A hardness tester's table stands on a 38 mm screw that must slide up and down without turning. We need the key that holds it, 1,000 a year.

Measure from the screw's axis and from the underside of the seat that guides it. The seat is 56 mm across there, with a 38 mm bore, and has a recess 16 mm wide and 10 mm high, open below, to the bore and to the outside. Two M4 threads in its roof are 8 mm apart, 23.5 mm from the axis. The screw's keyway is 8 mm wide, its floor is 14 mm from the axis, and its lower end is half round.

The handwheel can put 5.6 N m on the screw. At the top of the travel the keyway's lower end must stop against the key, level with the seat's underside, with up to 1.6 kN upward. The key goes in after the screw. It is lightly oiled, and some dust gets in.

One small block has to stop rotation and also end the travel. Its body is 15.96 mm wide in the 16 mm recess, so the recess's sides take the torque before the screws, which have 4.5 mm clearance holes.

The nose is 7.96 mm wide. Its 0.04 mm of play lets the table turn only about 0.14° at a radius of 16.7 mm. It ends 14.4 mm from the axis, 0.4 mm short of the keyway's floor, so it guides on its flanks alone.

Top and bottom of the nose are half round. The keyway's end therefore meets a matching shape, not a corner. The nose's section is 66 mm², so the stop shears it with 1600 / 66 = 24 MPa, which plain C45 carries unhardened. The force pushes the key up against the recess's roof, and the screws hold only its tipping.

Body and nose are milled in one piece on the end of a bar. The nose slides into the keyway from outside.

CAD program (FreeCAD, mm):

```python
"""Screw key. The origin is midway between its two screw holes, 23.5 mm out from the axis of the table's screw and level with the seat's underside; y points outward, z up."""

import FreeCAD as App
import Part
from FreeCAD import Vector

CLEAR = {2.5: 2.9, 3: 3.4, 4: 4.5, 5: 5.5, 6: 6.6, 8: 9, 10: 11}  # ISO 273, medium
RUN = 0.04
FLOAT = 0.2
SCREW_D = 38
KEY_W = 8
KEY_H = 10
KEYWAY_R = 14
KEY_BODY_W, KEY_SCREWS, KEY_SCREW_R = 16, 8, 23.5
SEAT_SPIGOT_D = 56
KEY_Y = [r - KEY_SCREW_R for r in (KEYWAY_R + 2 * FLOAT, SCREW_D / 2 + FLOAT, SEAT_SPIGOT_D / 2)]  # nose, shoulder, back


def about(size, middle=0):
    return middle - size / 2, middle + size / 2


def block(xs, ys, zs):
    return Part.makeBox(xs[1] - xs[0], ys[1] - ys[0], zs[1] - zs[0], Vector(xs[0], ys[0], zs[0]))


def key_nose():
    width = KEY_W - RUN
    y = KEY_Y[1]
    left, right = about(width)
    low, high = width / 2, KEY_H - width / 2
    return Part.Face(Part.Wire([
        Part.LineSegment(Vector(right, y, low), Vector(right, y, high)).toShape(),
        Part.Arc(Vector(right, y, high), Vector(0, y, KEY_H), Vector(left, y, high)).toShape(),
        Part.LineSegment(Vector(left, y, high), Vector(left, y, low)).toShape(),
        Part.Arc(Vector(left, y, low), Vector(0, y, 0), Vector(right, y, low)).toShape(),
    ]))


nose, shoulder, back = KEY_Y
key = block(about(KEY_BODY_W - RUN), (shoulder, back), (0, KEY_H))
key = key.fuse(key_nose().extrude(Vector(0, nose - shoulder, 0))).removeSplitter()
for x in about(KEY_SCREWS):
    key = key.cut(Part.makeCylinder(CLEAR[4] / 2, KEY_H, Vector(x, 0, 0)))

result = key
Part.show(result)
```
